In a sealed underwater motor controller, this part takes about 90 W from twelve MOSFETs to a water-cooled tube of 60 mm bore and to the flat bulkhead it is screwed on; 1,500 are needed a year. From the bulkhead's face, the board's underside lies at 8 mm, with the MOSFETs (5.1 x 6.1 mm, 0.7 mm high) hanging from it, on three phase lines 120° apart, at 10.1 and 15.9 mm along each line and 5.4 mm to either side; insulating pads of 6 W/m K, 0.5 mm thick, are to be squeezed to 0.4 mm. Each line also has a live plug at 23.3 mm radius, in a silicone insulating sleeve 8.5 mm across, to be pressed into an 8 mm hole; the board's M3 studs lie at 22.8 mm radius, 60° from the lines, the bulkhead's M3 threads at 23 mm, 30° from them, and a 1.5 mm sensor lead passes at 25.3 mm, 44.5° from one line.

The part must conduct well and hold a thin gap closely, so it is 6061-T6, its rim and underside turned and its top milled.

The disc is 59.9 mm across and 5 mm thick. That leaves 0.05 mm a side in the tube, filled with heat paste, and its whole underside lies on the bulkhead.

Six pedestals, 11.5 x 6.6 mm and 1.9 mm high, each serve two MOSFETs. Round them the floor drops away for soldered ends. Three tapped posts, 3 mm high, carry the board: 3 - 1.9 - 0.7 leaves the 0.4 mm for the pad. One cutter tops posts and pedestals in one set-up, so the gap does not depend on the plate's thickness.

Pads of 6 W/m K over 373 mm² of MOSFET give 0.18 K/W, or 16 K at 90 W.

The screw heads sink 3 mm into counterbores, and three 8 mm holes hold the plugs' sleeves.

CAD program (OpenSCAD, mm):

```openscad
// Heat spreader.

$fn = 96;

EDGE = 0.3; // broken edges
M3_CLEARANCE_D = 3.4;
BORE = 60;
PHASES = 3;
PHASE_ANGLE = 90;
PHASE_R = 23.3;
SENSOR_R = 25.3;
SENSOR_ANGLE = PHASE_ANGLE + 44.5; // the thermistor's lead runs straight back here
SENSOR_WAY_D = 2.5;
SPREADER_D = BORE - 0.1; // heat paste lies on its rim, and between it and the bulkhead
SPREADER_T = 5;
SPREADER_HOLES = [46, PHASE_ANGLE + 30]; // bolt circle diameter, first angle
SPREADER_CBORE_D = 6;
SPREADER_CBORE = 3;
PLUG_SLEEVE_D = 8;
POST_R = 22.8;
POST_D = 6.5;
POST_ANGLE = PHASE_ANGLE + 60;
POST_HOLE_D = 3;
PEDESTAL_H = 1.9; // one under each switch; round them is room for parts and soldered ends
PAD_L = 11.5;
PAD_W = 6.6;
PAD_CORNER = 1;
PAD_SQUEEZED = 0.4;
FET_H = 0.7;
FET_ROWS = [10.1, 15.9];
FET_SIDE = 5.4; // two side by side make one switch
PAD_R = (FET_ROWS[0] + FET_ROWS[1]) / 2;
POST_H = PEDESTAL_H + PAD_SQUEEZED + FET_H;
eps = 0.01;

// Children at each phase, on a circle of radius r
module around(r, angle) {
    for (k = [0 : PHASES - 1])
        rotate(angle + 360 / PHASES * k)
            translate([r, 0, 0])
                children();
}

module through_hole(d) {
    translate([0, 0, -eps])
        cylinder(d = d, h = SPREADER_T + POST_H + 2 * eps);
}

module disc() {
    rotate_extrude($fn = 192)
        polygon([
            [0, 0],
            [SPREADER_D / 2 - EDGE, 0],
            [SPREADER_D / 2, EDGE],
            [SPREADER_D / 2, SPREADER_T],
            [0, SPREADER_T]
        ]);
}

module pedestal() {
    translate([0, 0, SPREADER_T - eps])
        linear_extrude(PEDESTAL_H + eps)
            offset(r = PAD_CORNER)
                square([PAD_L - 2 * PAD_CORNER, PAD_W - 2 * PAD_CORNER], center = true);
}

module post() {
    translate([0, 0, SPREADER_T - eps])
        cylinder(d = POST_D, h = POST_H + eps);
}

module counterbored_hole() {
    through_hole(M3_CLEARANCE_D);
    translate([0, 0, SPREADER_T - SPREADER_CBORE])
        cylinder(d = SPREADER_CBORE_D, h = SPREADER_CBORE + eps);
}

module spreader() {
    difference() {
        union() {
            disc();
            around(PAD_R, PHASE_ANGLE)
                for (side = [-1, 1])
                    translate([0, side * FET_SIDE, 0])
                        pedestal();
            around(POST_R, POST_ANGLE)
                post();
        }
        around(PHASE_R, PHASE_ANGLE)
            through_hole(PLUG_SLEEVE_D);
        rotate(SENSOR_ANGLE)
            translate([SENSOR_R, 0, 0])
                through_hole(SENSOR_WAY_D);
        around(SPREADER_HOLES[0] / 2, SPREADER_HOLES[1])
            counterbored_hole();
        around(POST_R, POST_ANGLE)
            through_hole(POST_HOLE_D);
    }
}

spreader();
```
